Here a drone's landing leg meets its skid: a level tube of 10 mm passes through, and a 16 mm tube, leaning 19 degrees, ends 8 mm above the skid's axis. An insert inside the leg, 15.4 mm long, takes an M3 screw from each side at 17 mm above that axis, and a 2.2 mm tapping screw enters the skid from the leg's inner side. The skid is also glued in, which takes up the play in its bore. The floor is 9.25 mm below the skid's axis and the skid's feet must touch it first; a hard landing puts 74 N on one foot, 119 mm along the skid, on grass or gravel, and 800 joints a year are needed.

Two bores at right angles in a blended body suit a moulding at this number. I use PA6-GF30, in halves that part in the plane of the two tubes, with three slides for the bores.

The skid's sleeve is 32 mm long and 13.6 mm across, so it stays 2.45 mm off the floor. The leg's socket is 19.6 mm across and reaches 24 mm up. Walls are about 1.7 mm, and a 1.5 mm radius blends socket into sleeve.

The bores need 0.6 degrees of draft, which would leave air under the side screws. So two straight lands of 60 degrees and 16.05 mm bore lie beneath them, and the screws clamp the wall on the tube without bending it.

I estimate 50 MPa at the socket's root and up to 90 at a screw hole, against 110. That is thin, and needs a drop test.

CAD program (build123d, mm):

```python
"""T fitting."""

from math import radians, tan
from build123d import *

M3_CLEAR = 3.2
SKID_D = 10
LEG_D = 16
LEG_FROM = 8
TEE_LENGTH, TEE_SLEEVE, TEE_SOCKET, TEE_TOP, TEE_BLOCK = 32, 13.6, 19.6, 24, 14.6
TEE_PLAY, TEE_DRAFT, TEE_SCREW, TEE_BOSS_D, TEE_BOSS, TEE_DISH = 0.2, 0.6, 17, 8, 10, 1.5
TEE_WAIST, TEE_TAPER, TEE_BLEND = 6.5, 6, 1.5  # the socket keeps its full wall to below its floor, and is blended into the sleeve
TEE_LAND_BORE, TEE_LAND_ARC, TEE_LAND_LEAD_IN = LEG_D + 0.05, 60, 1  # two straight lands in the socket, under the screws, seat on the leg tube
TEE_CHIN = 4.5  # the block ends so far under the skid's axis, above the sleeve, so that the feet meet the floor first
SKID_SCREW_CLEAR = 2.4


def outline(corners):
    """A polygon from corners (x, y) or (x, y, fillet radius)."""
    with BuildSketch(mode=Mode.PRIVATE) as sketch:
        with BuildLine():
            Polyline(*[c[:2] for c in corners], close=True)
        make_face()
        for x, y, radius in (c for c in corners if len(c) == 3):
            fillet(sketch.vertices().sort_by_distance((x, y, 0))[0], radius)
    return sketch.sketch


def section(corners):
    """The half section (radius, height) of a round piece."""
    return Plane.XZ * outline(corners)


def tee_bores(beyond=0.0):
    """The drafted rooms of the two skid halves and of the leg, running on past their mouths; the leg's room leaves its two lands standing."""
    slope, skid, leg = tan(radians(TEE_DRAFT)), (SKID_D + TEE_PLAY) / 2, (LEG_D + TEE_PLAY) / 2
    side, up = TEE_LENGTH / 2 + beyond, TEE_TOP + beyond - LEG_FROM
    r, c = TEE_LAND_BORE / 2, TEE_LAND_LEAD_IN
    land = section([(r, LEG_FROM), (r, TEE_TOP - c), (r + c, TEE_TOP + c), (r + c, LEG_FROM)])
    with BuildPart(mode=Mode.PRIVATE) as socket:
        add(Solid.make_cone(leg, leg + slope * up, up, Plane.XY.offset(LEG_FROM)) + Solid.make_cone(leg - 3, leg - 1.5, TEE_DISH, Plane.XY.offset(LEG_FROM - TEE_DISH)))
        for angle in (0, 180):
            revolve(Rot(0, 0, angle - TEE_LAND_ARC / 2) * land, Axis.Z, TEE_LAND_ARC, mode=Mode.SUBTRACT)
    return [*(Solid.make_cone(skid, skid + slope * side, side, Plane((0, 0, 0), z_dir=(s, 0, 0))) for s in (1, -1)), socket.part]


def tee_body():
    """The T fitting's outside: the skid runs along x, the leg along z."""
    r, low = TEE_SOCKET / 2, TEE_WAIST - TEE_TAPER
    with BuildPart(mode=Mode.PRIVATE) as half:
        with BuildSketch(Plane.XZ):
            with Locations((0, -TEE_CHIN)):
                RectangleRounded(TEE_BLOCK, TEE_BLOCK / 2 + TEE_CHIN, 2, align=(Align.CENTER, Align.MIN))
        extrude(amount=TEE_BLOCK / 2, taper=2)
        fillet(half.edges().group_by(Axis.Y)[0], 1)
    with BuildPart() as tee:
        Cylinder(TEE_SLEEVE / 2, TEE_LENGTH, rotation=(0, 90, 0))
        revolve(section([(0, low), (TEE_SLEEVE / 2 - 1, low), (r, TEE_WAIST, 2), (r, TEE_TOP, 0.8), (0, TEE_TOP)]), Axis.Z)
        fillet(tee.edges(Select.NEW), TEE_BLEND)
        add([half.part, mirror(half.part, Plane.XZ, mode=Mode.PRIVATE)])
        with Locations((0, 0, TEE_SCREW)):
            Cylinder(TEE_BOSS_D / 2, 2 * TEE_BOSS, rotation=(0, 90, 0))
    return tee.part


with BuildPart() as tee:
    add(tee_body())
    add(tee_bores(1), mode=Mode.SUBTRACT)
    with Locations(Plane.YZ):
        with Locations((0, TEE_SCREW)):
            Hole(M3_CLEAR / 2)
    with BuildSketch(Plane.XZ):
        Circle(SKID_SCREW_CLEAR / 2)
    extrude(amount=-TEE_BLOCK, mode=Mode.SUBTRACT)

result = tee.part
```
